Where a carriage's 6.8 mm web passes through a barrel's slot, this piece parts the two bands that close the slot and takes the carriage's roll, 463 N sideways, between one face of the web and the slot's wall. With x from the carriage's middle and z from the bore axis, the web ends at x 58 and runs out on a 22 mm radius to the carriage's underside at z 66; it has 6 mm through-holes at x ±25, z 54, shared with a second wedge on the other face. The carriage's floor, from z 66 to 73, has a window 15 mm wide from x 76 outward, with 6.5 mm corners, where the outer band comes up. The slot is 11 mm wide from z 47.5 to 61 and 8.2 mm below that. The inner band's top climbs from z 35 at x 55 to z 48 at x 128, the outer band's underside falls from z 74.2 at x 68 to z 64.7 at x 150, and neither may touch the carriage. 1,200 a year.

Both bands and the slot's wall slide on this piece, so it is acetal. Its curved edges follow the two bands, which moulding gives directly.

The wedge is as thick as the web, 6.8 mm, and passes the 8.2 mm neck. It reaches x 98, where its tip is rounded at 8 mm so that the bands meet no edge. It is a cup with 2.2 mm walls and a 1.8 mm floor, so it cools evenly except where the pad overlaps the floor by 12 mm: there it is 3.7 mm thick and may sink a little. Its back follows the web's run-out with 0.1 mm of play. The inner band's push therefore goes into the web and not into the pegs.

A pad 110 mm long, 12 mm high and 1.9 mm thick lies along the web and leaves 0.2 mm to the slot's wall. The roll force presses it with 0.35 MPa. Two pegs of 6.1 mm press into the 6 mm holes; at 3 mm long, they leave room for the pegs from the other face.

The model, in CadQuery:

```python
"""Band wedge. Parts the bands at one end of the web. Its pad lies along one face of the web and slides on the slot's wall."""

import math
import cadquery as cq

BORE, SQUARE = 80, 130
HALF = SQUARE / 2
LEAD_IN = 0.5
EDGE_BREAK = 0.3
COVER_THICK = 0.3
COVER_Z = HALF - COVER_THICK
BAND_TOP = 48
BAND_DIP = 13
CHEEK_Z = 73
RAIL_Z = 66  # the carriage's underside; it stays clear of the barrel under every load
WEB, WEB_END = 6.8, 58
WEB_RUNOUT = 22
WINDOW_X = WEB_END + WEB_RUNOUT - 4
WINDOW_R = 6.5
SLIDER_X, SLIDER_Z, SLIDER_HIGH, SLIDER_THICK = (-40, 70), 54, 12, 1.9  # a wedge's pad, which takes the roll in the slot
PEG_X = 25
PEG = (6.1, 3)
WEDGE_PLAY = 0.1  # a wedge's back lies in the web's run-out, which takes the inner (sealing) band's push
WEDGE_TIP, WEDGE_PROUD, WEDGE_FLOOR = 98, 1.2, 1.8  # the wedges stand proud, and keep both bands off the carriage
SEALING_RAMP = (WEB_END - 3, BORE / 2 - BAND_DIP, 128, BORE / 2)  # x and z where the band's bend begins and ends
COVER_RAMP = (WEB_END + 10, CHEEK_Z + WEDGE_PROUD, 150, COVER_Z)
PLASTIC_WALL = 2.2
SIDES = (1, -1)


def ramp_radius(x0, z0, x1, z1):
    return ((x1 - x0) ** 2 + (z1 - z0) ** 2) / (4 * (z1 - z0))


def ramp_middle(x0, z0, x1, z1, lift=0.0):
    """The x where the two arcs of a band's S-bend meet, lift above its line."""
    angle = 2 * math.atan(abs(z1 - z0) / (x1 - x0))
    return x0 + abs(ramp_radius(x0, z0, x1, z1) - lift) * math.sin(angle)


def ramp_point(x, bend, lift=0.0):
    """The point at x on a band's S-bend, lift above its line."""
    x0, z0, x1, z1 = bend
    radius = ramp_radius(*bend)
    if x < ramp_middle(*bend, lift):
        return x, z0 + radius - math.copysign(math.sqrt((radius - lift) ** 2 - (x - x0) ** 2), radius)
    return x, z1 - radius + math.copysign(math.sqrt((radius + lift) ** 2 - (x1 - x) ** 2), radius)


def wedge_outline():
    """The wedge between the two bands in x and z; its back follows the web's run-out, and clears the end of the window in the carriage's floor."""
    notch = WINDOW_X + WINDOW_R - 2.5
    back, top, runout = WEB_END + WEDGE_PLAY, RAIL_Z - WEDGE_PLAY, WEB_RUNOUT - WEDGE_PLAY
    lift = BAND_TOP - BORE / 2
    middle = ramp_middle(*SEALING_RAMP, lift)
    slant = runout * math.sqrt(0.5)
    outline = (
        cq.Workplane("XY")
        .moveTo(*ramp_point(back, SEALING_RAMP, lift))
        .threePointArc(ramp_point((back + middle) / 2, SEALING_RAMP, lift), ramp_point(middle, SEALING_RAMP, lift))
        .threePointArc(ramp_point((middle + WEDGE_TIP) / 2, SEALING_RAMP, lift), ramp_point(WEDGE_TIP, SEALING_RAMP, lift))
        .lineTo(*ramp_point(WEDGE_TIP, COVER_RAMP))
        .threePointArc(ramp_point((notch + WEDGE_TIP) / 2, COVER_RAMP), ramp_point(notch, COVER_RAMP))
        .lineTo(notch, top)
        .threePointArc((notch - slant, top - runout + slant), (back, top - runout))
        .close()
        .val()
    )
    corners = (
        (">X", 8),
        ("<Y or >Y", 3),  # heel and crest
        (cq.selectors.NearestToPointSelector((notch, RAIL_Z, 0)), 1),
    )
    for corner, radius in corners:
        outline = outline.fillet2D(radius, cq.Workplane(obj=outline).vertices(corner).vals())
    return outline


outline = wedge_outline()
hollow = (
    cq.Workplane(obj=outline)
    .toPending()
    .offset2D(-PLASTIC_WALL)
    .extrude(WEB, taper=-0.6)
    .translate((0, 0, WEDGE_FLOOR))
)
cup = cq.Workplane(obj=outline).toPending().extrude(WEB, taper=0.6).cut(hollow)

pad = (
    cq.Workplane("XY", origin=(sum(SLIDER_X) / 2, SLIDER_Z, 0))
    .rect(SLIDER_X[1] - SLIDER_X[0], SLIDER_HIGH)
    .extrude(-SLIDER_THICK)
    .edges("|Z")
    .fillet(3)
)

r, high = PEG[0] / 2, PEG[1]
peg = (
    cq.Workplane("XZ")
    .polyline([(r - 1.6, 0), (r, 0), (r, high - LEAD_IN), (r - EDGE_BREAK, high), (r - 1.5, high)])
    .close()
    .revolve(360, (0, 0, 0), (0, 1, 0))
)

wedge = cup.union(pad)
for side in SIDES:
    wedge = wedge.union(peg.translate((side * PEG_X, SLIDER_Z, 0)))

# stand the wedge up, with its pad against the web's face
result = wedge.rotate((0, 0, 0), (1, 0, 0), 90).translate((0, WEB / 2, 0))
```
